This is the lower half of the housing of a 700 W fan heater that hangs on an upright panel; 20,000 are needed a year, V-0, for air up to 50 °C. From the middle of the nose, level with the fan's seat (x right, y back, z up; the nose's own underside is at z 3), it takes M6 panel screws at x ±73, z 8.5 on the face y 169, and a 6 N fan under it, with thread-forming M4 screws on a 105 mm square about (0, 105). Above those four screws, at z 22, lie 9 mm rubber caps that carry a hot finned casting, whose underside is at z 8 and must stay out of a finger's reach. The upper half meets it at z 22, with 3.5 mm screws at (±53, 10) and catch windows at x ±38, z 37. A terminal 20.4 mm wide stands at x 5, y 2.8 to 24.2, foot at z 6.4, and wires push it backward. Its two chambers, open below at x 0 and 10, y 4.2 to 22.8, hold 7.8 mm wide busbars whose undersides need carrying at z 8.2. Two 1.6 mm leads need holding at (-24, 11, 20) and (49, 28, 20).

The shell must insulate, stand heat and carry many small seats, so it is injection moulded in V-0 glass-filled PA6, with 2.4 mm walls and 1.6 mm ribs.

The inlet is a guard of 4 mm ring slots on eight spokes. The fan bosses end at z 13, and their holes are 11 mm deep from below. They are blind, so a long screw can't reach the casting. Above them, ribs with 8.4 mm half-round seats squeeze the 9 mm caps by 0.3 mm a side. Floor ribs up to z 11 overlap the fins by 3 mm in height and keep the air between them.

A 1.1 mm lip locates the upper half and rises into two hooks. Each bends about 0.6 mm over 13 mm, a strain near 0.6 %, which this plastic bears.

Two ribs stand behind the terminal's foot against the push of a wire. Each lead wedges in a 1.6 mm fork slot with a flared mouth and rounded edges.

The model, in CadQuery:

```python
"""Lower shell."""

from math import radians, tan
import cadquery as cq

LENGTH = 169
WIDTH = 127
SEAM = 22
DRAFT, EDGE_R = 1, 0.8
GROOVE_H, GROOVE_DEEP = 0.5, 0.4  # shadow line along the seam
WALL, RIB, RIB_DRAFT = 2.4, 1.6, 0.5
LIP, LIP_H, PLAY = 1.1, 2, 0.2  # the lip that locates the shells
EAR_SPAN, EAR_T, EAR_H, EAR_R, EAR_ROOT_R = 163, 5.5, 22, 10, 2.5
PANEL_X, PANEL_Z, PANEL_HOLE = 146, 27, 6.6  # M6 panel screws, two in each half, ISO 273 medium
EAR_POCKET, EAR_RIM = 2.5, 2  # coring in the back of the ears
HOOK_X, HOOK_W, HOOK_H, BARB, BARB_H = 38, 10, 15, 0.7, 3  # rear snap hooks
STEP_Y, STEP_H = 42, 3  # the underside steps down to the fan seat
LEDGE = 32
SCREW_X = 53
SCREW_Y = 10
PILOT = 2.9
PILOT_DEEP = 11.5
BOSS = 7.6
AIR_Y = 105
DIMPLE, DIMPLE_DEEP, PIP = 8, 0.7, 3.5
FAN_PITCH, INLET = 105, 115
GUARD_RINGS, GUARD_PITCH, GUARD_GAP, SPOKES, SPOKE_W = 8, 5.6, 4, 8, 2.4  # finger guard
FAN_PILOT, FAN_PILOT_DEEP, FAN_BOSS, FAN_BOSS_H = 3.5, 11, 8.5, 13  # for thread-forming M4 screws
DUCT_X, DUCT_Y, DUCT_TOP = 48.3, 45.7, 11  # ribs that keep the air from passing round the fins
FORK_N_X, FORK_N_Y, FORK_L_X, FORK_L_Y, FORK_Z = -24, 11, 49, 28, 20  # the seats of their slots
FORK_TOP, PRONG = SEAM + LIP_H, 3.5
FORK_SLOT, FORK_MOUTH, FORK_MOUTH_H, FORK_R = 1.6, 3.4, 1.6, 0.4  # a lead wedges between rounded edges
FORKS = [((FORK_N_X, FORK_N_Y, 0), 0, FORK_N_Y), ((FORK_L_X, FORK_L_Y, 0), 90, WIDTH / 2 - FORK_L_X)]
AXIS_Z = SEAM
CRADLE_W, CRADLE_D = 12.5, 8.4  # cradles and side walls squeeze the spacers, the rubber caps on the casting's lugs, which take up its growth
POLE = 10
POLES = [0, POLE]
TERMINAL_X = POLE / 2
TERMINAL_W = 2 * POLE
TERMINAL_BACK, TERMINAL_FOOT, SEAT_RIBS, SEAT_TOP = 24.2, 6.4, [7, 20], 10
STOP_X = 9
STOP_L = 8
CHAMBER_FRONT = 4.2
CHAMBER_BACK = 22.8
FLARE = 2 * (LEDGE - TERMINAL_FOOT) * tan(radians(RIB_DRAFT))
BUS_T = 0.8
BUS_W = 7.8
BUS_FLOOR = 9
SIDES = (-1, 1)
CORNERS = [(sx, sy) for sy in SIDES for sx in SIDES]
SCREWS = [(s * SCREW_X, SCREW_Y) for s in SIDES]
FAN_SCREWS = [(sx * FAN_PITCH / 2, AIR_Y + sy * FAN_PITCH / 2) for sx, sy in CORNERS]


def block(x, y, wide, long, root, tip, draft=RIB_DRAFT):
    """A rib or pocket that narrows from the height root to the height tip."""
    plane = cq.Plane((x, y, root), (1, 0, 0), (0, 0, tip - root))
    return cq.Workplane(plane).rect(wide, long).extrude(abs(tip - root), taper=draft)


def post(x, y, d, root, tip, draft=RIB_DRAFT):
    """A boss or cored hole that narrows from the height root to the height tip."""
    high = abs(tip - root)
    cone = cq.Solid.makeCone(
        d / 2, d / 2 - high * tan(radians(draft)), high, cq.Vector(x, y, root), cq.Vector(0, 0, tip - root)
    )
    return cq.Workplane(obj=cone)


def flange(root, tip):
    """The pair of ears of one shell, flat on the panel side."""
    plan = (
        cq.Sketch()
        .rect(EAR_SPAN, 2 * EAR_T)
        .rect(WIDTH, 4 * EAR_T)
        .clean()
        .vertices(cq.selectors.BoxSelector((-PANEL_X / 2, -1.5 * EAR_T, -1), (PANEL_X / 2, 1.5 * EAR_T, 1)))
        .fillet(EAR_ROOT_R)
        .reset()
    )
    behind = cq.Workplane(origin=(0, LENGTH, 0)).box(2 * WIDTH, WIDTH, WIDTH, centered=(True, False, True))
    return (
        cq.Workplane(cq.Plane((0, LENGTH, root), (1, 0, 0), (0, 0, tip - root)))
        .placeSketch(plan)
        .extrude(abs(tip - root), taper=DRAFT)
        .faces("<Z")
        .edges("<X or >X")
        .fillet(EAR_R)
        .cut(behind)
    )


def ear_cores():
    """Panel holes and coring of the lower ears."""
    back = cq.Plane((0, LENGTH, SEAM), (1, 0, 0), (0, -1, 0))
    hole = (PANEL_X / 2, -PANEL_Z / 2)
    around = PANEL_HOLE / 2 + WALL
    left, right = WIDTH / 2, EAR_SPAN / 2 - EAR_RIM
    low, high = EAR_RIM - EAR_H, -EAR_RIM
    inner = (hole[0] - around, hole[1] + around)
    pocket = (
        cq.Sketch()
        .polygon([(left, low), (inner[0], low), inner, (right, inner[1]), (right, high), (left, high), (left, low)])
        .vertices("<X or >X or <Y")
        .fillet(1)
        .reset()
        .vertices(cq.selectors.NearestToPointSelector((*inner, 0)))
        .fillet(around)
        .reset()
    )
    cores = cq.Workplane(back).placeSketch(pocket).extrude(EAR_POCKET, taper=DRAFT)
    cores = cores.union(cq.Workplane(back).moveTo(*hole).circle(PANEL_HOLE / 2).extrude(EAR_T))
    return cores.mirror("YZ", union=True)


def cradles(root):
    """Four braced ribs, from a shell's floor nearly to the heater's middle, that hold the spacers"""
    reach = (WIDTH - WALL - FAN_PITCH) / 2
    part = cq.Workplane()
    for (sx, sy), (x, y) in zip(CORNERS, FAN_SCREWS):
        spacer = cq.Workplane("YZ", origin=(x - RIB, y, AXIS_Z)).circle(CRADLE_D / 2).extrude(2 * RIB)
        part = part.union(
            block(x, y, RIB, CRADLE_W, root, AXIS_Z - PLAY)
            .union(block(x + sx * reach / 2, y, reach, RIB, root, AXIS_Z - CRADLE_W / 2))
            .cut(spacer)
        )
    return part


def duct():
    """A wall on the floor's step and one round each fan boss, close to the fins"""
    side, end = (WIDTH - WALL) / 2 - DUCT_X + RIB / 2, LENGTH - AIR_Y - RIB - DUCT_Y
    part = block(0, STEP_Y + WALL / 2, WIDTH - WALL, RIB, WALL, DUCT_TOP)
    for sx, sy in CORNERS:
        part = part.union(block(sx * (WIDTH - WALL - side) / 2, AIR_Y + sy * DUCT_Y, side, RIB, WALL, DUCT_TOP))
        part = part.union(block(sx * DUCT_X, AIR_Y + sy * (DUCT_Y + end / 2), RIB, end, WALL, DUCT_TOP))
    return part


def lead_rib(reach, root, tip):
    """A rib across the way of a lead that lies reach inside a shell's outer face"""
    inside = reach - WALL + LIP / 2
    return block(0, (PRONG - inside) / 2, RIB, PRONG + inside, root, tip)


def fork(reach):
    """A rib with a flared slot that a lead is pressed into"""
    deep = FORK_TOP - FORK_Z
    throat = deep - FORK_MOUTH_H
    neck = FORK_SLOT / 2 + throat * tan(radians(DRAFT))
    slot = (
        cq.Workplane("YZ", origin=(-RIB, 0, FORK_Z))
        .moveTo(FORK_SLOT / 2, 0)
        .lineTo(neck, throat)
        .lineTo(FORK_MOUTH / 2, deep)
        .lineTo(-FORK_MOUTH / 2, deep)
        .lineTo(-neck, throat)
        .lineTo(-FORK_SLOT / 2, 0)
        .tangentArcPoint((FORK_SLOT / 2, 0), relative=False)
        .close()
        .extrude(2 * RIB)
    )
    around_slot = cq.selectors.BoxSelector(
        (-RIB, -FORK_MOUTH / 2, FORK_Z - FORK_SLOT), (RIB, FORK_MOUTH / 2, FORK_TOP - FORK_R)
    )
    return (
        lead_rib(reach, STEP_H + WALL, FORK_TOP)
        .cut(slot)
        .edges(around_slot)
        .filter(lambda e: abs(e.Center().x) > FORK_R)
        .fillet(FORK_R)
    )


def terminal_stop(x, front, root, tip):
    """A rib with a lead-in that backs the terminal when a wire is pushed in"""
    return block(x, front + STOP_L / 2, RIB, STOP_L, root, tip).faces(">Z").edges("<Y").chamfer(EDGE_R)


def lower_room(wall):
    """The hollow of the lower shell, from the top of its lip."""
    return (
        block(0, LENGTH / 2, WIDTH - 2 * wall, LENGTH - 2 * wall, SEAM + LIP_H, WALL, DRAFT)
        .cut(block(0, 0, 2 * WIDTH, 2 * (STEP_Y + wall), 0, STEP_H + wall, DRAFT))
        .edges("not >Z")
        .fillet(EDGE_R)
    )


rim, lip_in, floor = SEAM - GROOVE_H, WALL - LIP, STEP_H + WALL
shell = (
    block(0, LENGTH / 2, WIDTH, LENGTH, rim, 0, DRAFT)
    .cut(block(0, 0, 2 * WIDTH, 2 * STEP_Y, 0, STEP_H, DRAFT))
    .faces("<Y")
    .edges("<X or >X")
    .fillet(EDGE_R)
    .union(flange(rim, SEAM - EAR_H))
)

land = (  # set back, for the shadow line
    cq.Sketch()
    .push([(0, LENGTH / 2)])
    .rect(WIDTH - 2 * GROOVE_DEEP, LENGTH - 2 * GROOVE_DEEP)
    .reset()
    .push([(0, LENGTH - EAR_T / 2)])
    .rect(EAR_SPAN - 2 * GROOVE_DEEP, EAR_T - 2 * GROOVE_DEEP)
    .reset()
    .clean()
    .vertices(cq.selectors.BoxSelector((-PANEL_X / 2, LENGTH / 2, -1), (PANEL_X / 2, LENGTH - EAR_T / 2, 1)))
    .fillet(EAR_ROOT_R + GROOVE_DEEP)
    .reset()
    .vertices("<Y")
    .fillet(EDGE_R - GROOVE_DEEP)
    .reset()
)
shell = shell.union(cq.Workplane(origin=(0, 0, rim)).placeSketch(land).extrude(GROOVE_H))

lip = (
    cq.Workplane(origin=(0, LENGTH / 2, SEAM))
    .box(WIDTH - 2 * lip_in, LENGTH - 2 * lip_in, LIP_H, centered=(True, True, False))
    .edges("|Z")
    .fillet(EDGE_R + LIP)
    .cut(cq.Workplane(origin=(TERMINAL_X, 0, SEAM)).box(TERMINAL_W + 3 * PLAY, 4 * WALL, 3 * LIP_H))
)
shell = shell.union(lip)

back, catch = LENGTH - lip_in, SEAM + HOOK_H  # the lip rises into two snap hooks
hook = [
    (back - LIP, SEAM + LIP_H),
    (back, SEAM + LIP_H),
    (back, catch),
    (back + BARB, catch),
    (back + BARB, catch + 0.6),
    (back - 0.1, catch + BARB_H),
    (back - LIP + PLAY, catch + BARB_H),
]
for s in SIDES:
    shell = shell.union(
        cq.Workplane("YZ", origin=(s * HOOK_X - HOOK_W / 2, 0, 0)).polyline(hook).close().extrude(HOOK_W)
    )

shell = shell.cut(lower_room(WALL)).cut(ear_cores())

for x, y in SCREWS:
    shell = shell.union(post(x, y, BOSS, floor, SEAM))
for x, y in FAN_SCREWS:
    shell = shell.union(post(x, y, FAN_BOSS, WALL, FAN_BOSS_H))
shell = shell.edges("%CIRCLE").filter(lambda e: e.IsClosed() and 1 < e.Center().z < floor + 1).fillet(EDGE_R)

for x, y in SCREWS:
    shell = shell.union(block(x, (y + WALL / 2) / 2, RIB, y - WALL / 2, floor, SEAM - 3))
shell = shell.union(cradles(WALL)).union(duct())
for place, angle, reach in FORKS:
    shell = shell.union(fork(reach).rotate((0, 0, 0), (0, 0, 1), angle).translate(place))

for x, y in SCREWS:
    shell = shell.cut(post(x, y, BOSS - 2 * RIB, STEP_H, SEAM - PILOT_DEEP - RIB))
    shell = shell.cut(post(x, y, PILOT, SEAM, SEAM - PILOT_DEEP))
# The fan's holes are blind, so that its screws can't reach the casting
for x, y in FAN_SCREWS:
    shell = shell.cut(post(x, y, FAN_PILOT, 0, FAN_PILOT_DEEP))

# The terminal's pocket, and ribs that enter its chambers and carry the busbars
for y in SEAT_RIBS:
    shell = shell.union(block(TERMINAL_X, y, TERMINAL_W + 6, RIB, floor, SEAT_TOP))
for y in SEAT_RIBS:
    shell = shell.cut(block(TERMINAL_X, y, TERMINAL_W + FLARE + 2 * PLAY, 2 * RIB, SEAT_TOP, TERMINAL_FOOT))
for x in POLES:
    for s in SIDES:
        shell = shell.union(
            block(x + s * (BUS_W - RIB - 2 * PLAY) / 2, (CHAMBER_FRONT + CHAMBER_BACK) / 2,
                  RIB, CHAMBER_BACK - CHAMBER_FRONT, floor, BUS_FLOOR - BUS_T)
        )
for s in SIDES:
    shell = shell.union(terminal_stop(TERMINAL_X + s * STOP_X, TERMINAL_BACK + PLAY, floor, SEAT_TOP))

shell = shell.cut(post(0, AIR_Y, DIMPLE, 0, DIMPLE_DEEP, 45))
shell = shell.union(post(0, AIR_Y, PIP, DIMPLE_DEEP, 0))

guard = cq.Sketch()  # guarded inlet
for k in range(GUARD_RINGS):
    guard = guard.circle(INLET / 2 - k * GUARD_PITCH)
    guard = guard.circle(INLET / 2 - k * GUARD_PITCH - GUARD_GAP, mode="s")
for k in range(SPOKES // 2):
    guard = guard.rect(2 * INLET, SPOKE_W, angle=k * 360 / SPOKES, mode="s")
shell = shell.cut(cq.Workplane(origin=(0, AIR_Y, 0)).placeSketch(guard).extrude(WALL, taper=DRAFT))

result = shell
```
